A sealed transformer's tap switch needs an insulating body under the cover that holds 18 studs in hot oil and guides the shaft out to the air; 1,500 a year. From the cover's underside, the M5 studs' shoulders lie 112 mm down, which keeps their tips 15 mm under the coldest oil, on a 100 mm circle in three groups of six at 18°, the groups 120° apart and one centred on a tongue; a 15.9 mm shaft with O-rings at +2 and +14 mm turns between −76 mm, where the rotor's hub runs, and +23 mm. The cover's 36.4 mm hole and the dial have two opposite tongues, 7.9 mm wide from a radius of 14.2 mm in the cover and 14.1 mm in the dial, which pass on 10 N·m from the handle; an M36 × 2 nut ends at +21.5 mm, and a 58 × 42.5 mm gasket is squeezed to 2.5 mm.

Studs deep in the oil and a shaft through the cover suggest one bell: an 8 mm flange, 120 mm across, for the studs, a wall of about 6 mm, and a threaded neck. It is pressed from BMC, an insulating thermoset.

A tube inside the bell carries the shaft over 99 mm. With 1° of draft a moulded bore would taper by 2 × 99 × tan 1° = 3.5 mm, so it is cored small and turned to 16 mm. Both mouths open to 17.6 mm to lead the O-rings in.

Two keyways in the neck, 8 mm wide and 4 mm deep, time studs, cover and dial to each other. The handle's 10 N·m puts 10/(2 × 0.016) = 312 N on each; on the 5 × 2.85 mm that bear at the cover that is 22 MPa.

A land 3 mm wide bears on the cover, so the nut closes hard and the gasket keeps its 2.5 mm. A 5 mm vent near the bell's top lets gas out as the oil rises inside.

The model, in FreeCAD:

```python
"""Switch body."""

from math import cos, radians, sin, tan
import FreeCAD as App
import Part
from FreeCAD import Vector

COVER_Z = 710
COVER_T = 5
DECK = COVER_Z + COVER_T
FITTING_GAP = 2.5
RING_LEAD_L, RING_LEAD_ANGLE = 3, 15  # ISO 3601-2 lead-in at both mouths of the switch's bore
OIL_Z = 635
DRAFT = 1
TAP_STEP = 18
TAP_COUNT = 5
HANDLE_Z = DECK + 18
SWITCH_M, SWITCH_PITCH, SWITCH_BORE, SWITCH_LAND_R = 36, 2, 16, 21
KEY_W = 8
KEY_R = 14
SWITCH_Z, SWITCH_FLANGE_D, SWITCH_FLANGE_T = OIL_Z - 37, 120, 8  # the studs' tips lie 15 under the coldest oil
BEARING_Z = SWITCH_Z + 36
BELL_R, BELL_TOP_R, BELL_WALL, BEARING_R = 40, 31, 6, 13
VENT_D, VENT_Z = 5, COVER_Z - 14
CONTACT_R = 50
CONTACT_M = 5
PHASE_ANGLES = (210, 90, 330)
CLEAR = {4: 4.5, 5: 5.5, 6: 6.6, 8: 9, 10: 11, 12: 13}


def polar(r, angle):
    return r * cos(radians(angle)), r * sin(radians(angle))


def lean(height, angle=DRAFT):
    """What a drafted face gains over this height."""
    return height * tan(radians(angle))


def lead_in(pitch):
    """The chamfer that starts an outside thread below its root."""
    return round(0.7 * pitch, 1)


def half_section(*corners):
    """The half section of a round piece, of corners (r, z) or (r, z, radius); it stands on +y, so the seam falls in a keyway."""
    points = [Vector(0, c[0], c[1]) for c in corners]
    starts, ends, arcs = [], [], []
    for i, corner in enumerate(corners):
        p = points[i]
        if len(corner) == 2:
            starts.append(p)
            ends.append(p)
            arcs.append(None)
            continue
        radius = corner[2]
        a = (points[i - 1] - p).normalize()
        b = (points[(i + 1) % len(points)] - p).normalize()
        half = a.getAngle(b) / 2
        start, end = p + a * (radius / tan(half)), p + b * (radius / tan(half))
        middle = p + (a + b).normalize() * (radius / sin(half) - radius)
        starts.append(start)
        ends.append(end)
        arcs.append(Part.Arc(start, middle, end).toShape())
    edges = []
    for i, arc in enumerate(arcs):
        if arc:
            edges.append(arc)
        edges.append(Part.LineSegment(ends[i], starts[(i + 1) % len(starts)]).toShape())
    return Part.Face(Part.Wire(edges))


CONTACT_ANGLES = [phase + (k - TAP_COUNT / 2) * TAP_STEP for phase in PHASE_ANGLES for k in range(TAP_COUNT + 1)]


def switch_moulding():
    """A bell with a keyed neck, origin under its contact flange; a land inside the gasket bears on the cover, and the bore is cored small."""
    shoulder, top, bearing = COVER_Z - FITTING_GAP - SWITCH_Z, HANDLE_Z - SWITCH_Z, BEARING_Z - SWITCH_Z
    flange, neck, core, lead = SWITCH_FLANGE_D / 2, SWITCH_M / 2, SWITCH_BORE / 2 - 0.5, lead_in(SWITCH_PITCH)
    ceiling, land = shoulder - BELL_WALL - 1, COVER_Z - SWITCH_Z
    key_end = neck + 1  # the keyways run out past the neck
    mouth = KEY_W / 2 + lean(key_end - KEY_R, DRAFT / 2)
    section = half_section((BELL_R - BELL_WALL, 0), (flange, 0), (flange - 0.2, SWITCH_FLANGE_T, 1), (BELL_R, SWITCH_FLANGE_T, 2), (BELL_TOP_R, shoulder, 1),
                           (SWITCH_LAND_R + 0.1, shoulder), (SWITCH_LAND_R, land), (neck, land), (neck, top - lead), (neck - lead, top), (core - lean(top - bearing), top), (core, bearing),
                           (BEARING_R, bearing), (BEARING_R + lean(ceiling - bearing), ceiling, 2), (BELL_TOP_R - BELL_WALL + 1, ceiling, 2))
    part = section.revolve(Vector(0, 0, 0), Vector(0, 0, 1), 360)
    for s in (-1, 1):
        corners = [(-KEY_W / 2, s * KEY_R), (KEY_W / 2, s * KEY_R), (mouth, s * key_end), (-mouth, s * key_end)]
        keyway = Part.Face(Part.makePolygon([Vector(x, y, land) for x, y in corners + corners[:1]]))
        part = part.cut(keyway.extrude(Vector(0, 0, top - land)))
    hole = CLEAR[CONTACT_M] / 2 - 0.1
    for angle in CONTACT_ANGLES:
        part = part.cut(Part.makeCone(hole, hole + lean(SWITCH_FLANGE_T), SWITCH_FLANGE_T, Vector(*polar(CONTACT_R, angle), 0)))
    return part.removeSplitter()


bore, bearing, top = SWITCH_BORE / 2, BEARING_Z - SWITCH_Z, HANDLE_Z - SWITCH_Z
mouth = bore + lean(RING_LEAD_L, RING_LEAD_ANGLE)
part = switch_moulding()
part = part.cut(Part.makeCylinder(bore, top))
# leads the O-rings in
part = part.cut(Part.makeCone(mouth, bore, RING_LEAD_L, Vector(0, 0, bearing)))
part = part.cut(Part.makeCone(bore, mouth, RING_LEAD_L, Vector(0, 0, top - RING_LEAD_L)))
# lets the air out of the bell
part = part.cut(Part.makeCylinder(VENT_D / 2, SWITCH_FLANGE_D / 2, Vector(0, -SWITCH_M / 2, VENT_Z - SWITCH_Z), Vector(0, -1, 0)))

result = part.removeSplitter()
Part.show(result)
```
